Each cross strut of an untethered robot carries a battery and an electronics box on one part. Datum: midway between two supports, on the line above the tube; x along the tube, y across it.

- The supports have M3 threads at x ±44, y ±14.5 mm.
- Battery: a soft pouch, 60 × 30 × 20 mm and 62 g, centred on top on a 3 mm foam pad. A 20 mm wide strap goes round it, and it comes off without tools.
- Box: 48 mm long, hung underneath from y 16.5 to 34.5. It is open toward this part, which must close it. Its back is a lid that stands at y 17.5 to 18.7. It takes 2.2 mm tapping screws at x ±13, y 31.
- Landings jolt everything at 1,800 m/s², about 200 N in all.
- Nothing sharp may press on the pouch.

The yearly need is 20, for dry indoor use.

Everything here lies in one plane, so a laser-cut sheet of 6061 does it, with only the screw holes drilled and countersunk afterwards.

The plate is 96 × 54.5 mm, just long enough for the outer screws and wide enough to floor the box. The strap's slot reaches y 17.7, but the box's lid stands to 18.7, so the box stays closed. Those screws lie outside the battery's length and their heads sink flush, so none can press on the pouch. A slot on one side and a notch on the other let the strap pass close along the battery, which stops it shifting sideways.

The sheet is 3 mm thick, so a 1.7 mm countersink leaves metal under the head. With 200 N in the middle of the 88 mm span, the moment is 4,400 N mm. Across the strap openings 45.8 mm of width is left, which gives about 62 MPa against 240 MPa yield. That margin allows two 20 mm square windows, which save about 6 g; the foam keeps their edges off the pouch.

The model, in build123d:

```python
"""Battery plate."""

from build123d import *

Z = Vector(0, 0, 1)
SIDES = (1, -1)
TAPPING_CLEAR = 2.5
M3_CLEAR = 3.4
M3_SINK = 6.72
FOOT_SCREW_Y = 14.5
SHORT = dict(foot=21, clamp_x=44, length=96, aside=(0, 0, 0))  # crosswise and fore-and-aft struts
PLATE_T, PLATE_BACK, PLATE_R = 3.04, -20, 2
PLATE_WINDOW, STRAP_SLOT = (20, 20), (22, 3.2)
BATTERY = (60, 30, 20)
HOLDER_FRONT = 34.5
HOLDER_SCREWS = [(side * 13, 31) for side in SIDES]
SHORT["supply"] = (-12, [(38, -20, 37), (30, -28, 37)], (0, -24, 5), [(0, -14, -20), (0, 21, -28)])


def plate_windows(module):
    return [side * x for x in ((27,) if module is SHORT else (42, 66)) for side in SIDES]


def plate_outline(module):
    strap_y = BATTERY[1] / 2
    with BuildSketch() as sketch:
        with Locations((0, (PLATE_BACK + HOLDER_FRONT) / 2)):
            RectangleRounded(module["length"], HOLDER_FRONT - PLATE_BACK, PLATE_R)
        with Locations((0, strap_y + STRAP_SLOT[1] / 2 - 0.5)):
            SlotOverall(STRAP_SLOT[0] + STRAP_SLOT[1], STRAP_SLOT[1], mode=Mode.SUBTRACT)
        with Locations((0, PLATE_BACK)):
            RectangleRounded(STRAP_SLOT[0] + 2, 2 * (0.5 - strap_y - PLATE_BACK), 1.5, mode=Mode.SUBTRACT)
        with Locations(*[(x, 0) for x in plate_windows(module)]):
            RectangleRounded(*PLATE_WINDOW, 3, mode=Mode.SUBTRACT)
    return sketch.sketch


module = SHORT

outline = plate_outline(module)
with BuildPart() as part:
    extrude(outline, PLATE_T, dir=Z)
    with Locations((0, 0, PLATE_T)):
        with GridLocations(2 * module["clamp_x"], 2 * FOOT_SCREW_Y, 2, 2):
            CounterSinkHole(M3_CLEAR / 2, M3_SINK / 2, counter_sink_angle=90)
        with Locations(*HOLDER_SCREWS):
            Hole(TAPPING_CLEAR / 2)

result = part.part
```
